A servo motor ships with its encoder socket empty. Until the installer fits the plug, dust and fingers must be kept out of the contacts.

- Datum: the socket's seat, heights upward
- Socket flange 21.6 x 12.6, corners 5.5 radius, up to 1.6; on it two screw heads, 3.9 across, 8.2 either side of the centre, up to 3.1
- Tower 11.6 square, up to 7.2, corners 3.1 radius; on the two sides that face along the flange's short side a latch nose stands out 0.5 at 2.7 and slopes back to nothing at 3.7
- The motor's cover surrounds the seat and rises 0.25 above it in the middle; it slopes by 1° along the flange's short side, so 8.6 either side of the centre it rises 0.1 and 0.4
- Height limit 10.5
- Goes on and comes off by hand, without tools, and must not mark the socket
- 100,000 a year

It should hold by its own stretch and come off with a pull, so I mould it in a soft TPE.

Only the top of the tower is gripped. There the inside is 11.1 square against 11.6, a squeeze of 0.25 a side over the last 2.6 of height. Further down the cap flares into a skirt 25 x 17.2 that passes over the latch noses, screw heads and flange without touching them, so nothing catches on the way off. The rim stops at 0.5, just above the cover.

The skirt's walls are about 0.9, thin enough to give; the grip is thicker, and the top is 1.4. The cap ends at a height of 8.6. Neither inside nor outside widens from rim to top, so the mould parts at the rim and the core pulls straight out.

CAD program (CadQuery, mm):

```python
"""Connector cap. Soft cap that is pushed over the encoder socket. Origin on the socket's seat."""

import cadquery as cq

SOCKET_TOWER = (11.6, 7.2)
CAP_WALL, CAP_GRIP = 0.9, 0.25
CAP = [  # height over the socket's seat, width, length, corner radius
    (0.5, 25, 17.2, 7.5), (1.5, 24.8, 16.6, 7.3), (2.5, 24.5, 15.8, 7), (3.5, 23.9, 14.8, 6.6), (4.4, 22.6, 14.1, 6.2), (5.1, 19.6, 13.8, 5.4),
    (5.7, 16.2, 13.7, 4.6), (6.5, 14.4, 13.6, 4.1), (7.4, 13.8, 13.2, 3.8), (8.2, 12.6, 12, 3.3), (8.6, 10, 9.6, 2.6)]


def cap_section(height, width, length, radius):
    outline = cq.Face.makePlane(length, width, (0, 0, height), (0, 0, 1))
    return outline.fillet2D(radius, outline.Vertices()).outerWire()


def cap_skin():
    return cq.Workplane(obj=cq.Solid.makeLoft([cap_section(*row) for row in CAP]))


def cap_room():
    """The cap's inside: it clears the socket's flange and screws and grips its tower"""
    tower = SOCKET_TOWER[0] - 2 * CAP_GRIP
    rows = [(CAP[0][0], *(size - 2 * CAP_WALL for size in CAP[0][1:3]), CAP[0][3] - CAP_WALL)]
    rows += [(h - 0.5, w - 2 * CAP_WALL, l - 2 * CAP_WALL, r - CAP_WALL) for h, w, l, r in CAP[2:6]]
    room = cq.Workplane(obj=cq.Solid.makeLoft([cap_section(*row) for row in rows], True))
    grip = (
        cq.Workplane("XY", origin=(0, 0, rows[-1][0]))
        .rect(tower, tower)
        .extrude(SOCKET_TOWER[1] - rows[-1][0])
        .edges("|Z")
        .fillet(3)
    )
    return room.union(grip)


result = cap_skin().cut(cap_room())
```
